Behind the head of a benchtop tape winding machine a motor stands out, close to the operator's hands. Design its cover, 200 a year.

Measure from the motor's axis and the rear face of the bracket that holds it. The motor is 45 mm across and ends 68 mm behind that face. The bracket is round at the top, 59 mm across. It has a spigot for the cover, 54.7 mm in diameter and 9 mm long, with M3 threads in its side 5 mm behind the face, at 160° and 340° seen from the front. The screws' heads are 5.6 mm across.

The pedestal's flat top lies 37 mm below the axis; behind the motor there is free space. The motor and its brake give off up to 24 V x 2 A - 34 W = 14 W, which must get out. Fingers must not get in. The cover comes off toward the rear for service, and bears only knocks.

A cup that slides on from behind is enough, since it only has to keep fingers off and let heat out. It is sintered from PA12 powder, because 200 a year do not pay for a mould, and tumbled smooth.

It is 59 mm across, flush with the bracket's round top, and clears the pedestal by 7.5 mm. With 2 mm walls the bore is 55 mm, 0.15 mm clear of the spigot all round. That leaves 5 mm of air round the motor. The length of 73 mm leaves 3 mm behind it.

The end has three rings of slots and a 6 mm hole in the middle, about 1,070 mm² of opening in all. The slots are 3.6 mm wide, too narrow for a finger. Three spokes, 2.5 mm wide, tie the rings together.

The two 3.4 mm screw holes lie 5 mm from the rim. Each is on a flat 0.3 mm deep and 8.4 mm wide, on which the screw's head seats squarely.

CAD program (OpenSCAD, mm):

```openscad
// Motor cover.

$fn = 192;

CLEAR_3 = 3.4;  // clearance hole for an M3 screw
CUP_D = 59;
CUP_L = 73;
CUP_WALL = 2;
CUP_EDGE = 2.5;
CUP_SCREW_ANGLES = [160, 340];
CUP_SCREW_IN = 5;
CUP_FLAT = 0.3;
VENT_RADII = [9, 16.5, 24];
VENT_W = 3.6;
VENT_EYE = 6;
VENT_SPOKE = 2.5;
VENT_SPOKE_ANGLE = 15;
OUTWARD = [0, 90, 0];
eps = 0.01;


// A hole that runs from its place down its -Z
module drill(d, depth) {
    translate([0, 0, -depth])
        cylinder(d = d, h = depth);
}

// Solid body with a rounded bottom edge
module body() {
    rotate_extrude()
        intersection() {
            translate([0, -CUP_L])
                square([CUP_D / 2, CUP_L]);
            hull() {
                translate([0, -CUP_L])
                    square([CUP_D / 2 - CUP_EDGE, CUP_L]);
                translate([0, CUP_EDGE - CUP_L])
                    square([CUP_D / 2, CUP_L - CUP_EDGE]);
                translate([CUP_D / 2 - CUP_EDGE, CUP_EDGE - CUP_L])
                    circle(CUP_EDGE);
            }
        }
}

// Ring slots, broken by the spokes, around a central eye
module vents() {
    difference() {
        for (r = VENT_RADII)
            difference() {
                circle(r + VENT_W / 2);
                circle(r - VENT_W / 2);
            }
        for (i = [0:2])
            rotate(VENT_SPOKE_ANGLE + i * 120)
                translate([0, -VENT_SPOKE / 2])
                    square([CUP_D / 2, VENT_SPOKE]);
    }
    circle(d = VENT_EYE);
}

module cup() {
    difference() {
        body();

        translate([0, 0, CUP_WALL - CUP_L])
            cylinder(r = CUP_D / 2 - CUP_WALL, h = CUP_L - CUP_WALL + eps);

        translate([0, 0, -CUP_L - eps])
            linear_extrude(CUP_WALL + 2 * eps)
                vents();

        for (a = CUP_SCREW_ANGLES)
            rotate([0, 0, a]) {
                // flat for the screw head
                translate([CUP_D / 2 - CUP_FLAT, -CUP_D / 2, -CUP_L - eps])
                    cube([2 * CUP_FLAT, CUP_D, CUP_L + 2 * eps]);

                translate([CUP_D / 2, 0, -CUP_SCREW_IN])
                    rotate(OUTWARD)
                        drill(CLEAR_3, 2 * CUP_WALL);
            }
    }
}

cup();
```
